A curved saddle backs up a drum while two jaws squeeze it. Two flat flanges, one above and one below, join the saddle to the arm. Take the centre of the saddle's curve as datum. The saddle's back has a radius of 387.35 mm and rests on a matching seat in the arm, which must take the full squeeze of 11 kN. The arm's flat plates lie against the flanges, the lower one with shims of about 1 mm between, and have three M6 threads each: one 410 mm straight behind the datum, and two 388 mm behind it and 153 mm to each side. Spring anchors stand beyond a radius of 450 mm. When the jaws are open, their tails slant in behind the saddle: their inner edges are 224 mm from the centre line at 392 mm behind the datum, and 187 mm from it at 454 mm. Friction loads the saddle with up to 3 kN along the drum. The year's quantity is 300.

The squeeze must go into the arm's seat, not through the M6 screws. So the flange is slotted: three slots of 27 x 6.8 mm run fore and aft, and the saddle is pushed home on its seat before the screws are tightened. The two outer slots are set 7 mm forward of their threads, which keeps them in the middle of the curved band.

The flange itself is an arc of 6.35 mm S355, 45 mm wide. Its inner edge follows the 387.35 mm radius for the weld to the saddle's back. Its outer edge, at 432 mm, clears the anchors by 18 mm. The ends are round and reach 199 mm to each side, nearly 30 mm clear of the open jaws' tails. It is laser-cut with its slots, so no drilling follows.

The part in FreeCAD (millimetres):

```python
"""Saddle flange. The centre of the saddle's curve is at x = -610.35, and +x points back to the arm."""

import math

import FreeCAD as App
import Part
from FreeCAD import Vector

STRAP_T = 6.35
SADDLE_X = -223
SADDLE_R = 387.35
FLANGE_W = 45
FLANGE_SPAN = 51
SADDLE_SCREWS = [(-222, -153, -7), (-200, 0, 0), (-222, 153, -7)]  # x, y, and the slot's offset


def slot(x, y, length, width):
    r = width / 2
    d = length / 2 - r
    edges = [
        Part.LineSegment(Vector(-d, -r, 0), Vector(d, -r, 0)).toShape(),
        Part.Arc(Vector(d, -r, 0), Vector(d + r, 0, 0), Vector(d, r, 0)).toShape(),
        Part.LineSegment(Vector(d, r, 0), Vector(-d, r, 0)).toShape(),
        Part.Arc(Vector(-d, r, 0), Vector(-d - r, 0, 0), Vector(-d, -r, 0)).toShape(),
    ]
    solid = Part.Face(Part.Wire(edges)).extrude(Vector(0, 0, STRAP_T))
    solid.translate(Vector(x, y, 0))
    return solid


outer_r = SADDLE_R + FLANGE_W
middle_r = SADDLE_R + FLANGE_W / 2
c = math.cos(math.radians(FLANGE_SPAN / 2))
s = math.sin(math.radians(FLANGE_SPAN / 2))

# the tip of the upper round end
tip_x = middle_r * c - FLANGE_W / 2 * s
tip_y = middle_r * s + FLANGE_W / 2 * c

outer_low = Vector(outer_r * c, -outer_r * s, 0)
outer_high = Vector(outer_r * c, outer_r * s, 0)
inner_high = Vector(SADDLE_R * c, SADDLE_R * s, 0)
inner_low = Vector(SADDLE_R * c, -SADDLE_R * s, 0)

outline = Part.Wire([
    Part.Arc(outer_low, Vector(outer_r, 0, 0), outer_high).toShape(),
    Part.Arc(outer_high, Vector(tip_x, tip_y, 0), inner_high).toShape(),
    Part.Arc(inner_high, Vector(SADDLE_R, 0, 0), inner_low).toShape(),
    Part.Arc(inner_low, Vector(tip_x, -tip_y, 0), outer_low).toShape(),
])
flange = Part.Face(outline).extrude(Vector(0, 0, STRAP_T))
flange.translate(Vector(SADDLE_X - SADDLE_R, 0, 0))

slots = [slot(x + shift, y, 27, 6.8) for x, y, shift in SADDLE_SCREWS]

result = flange.cut(slots)
Part.show(result)
```
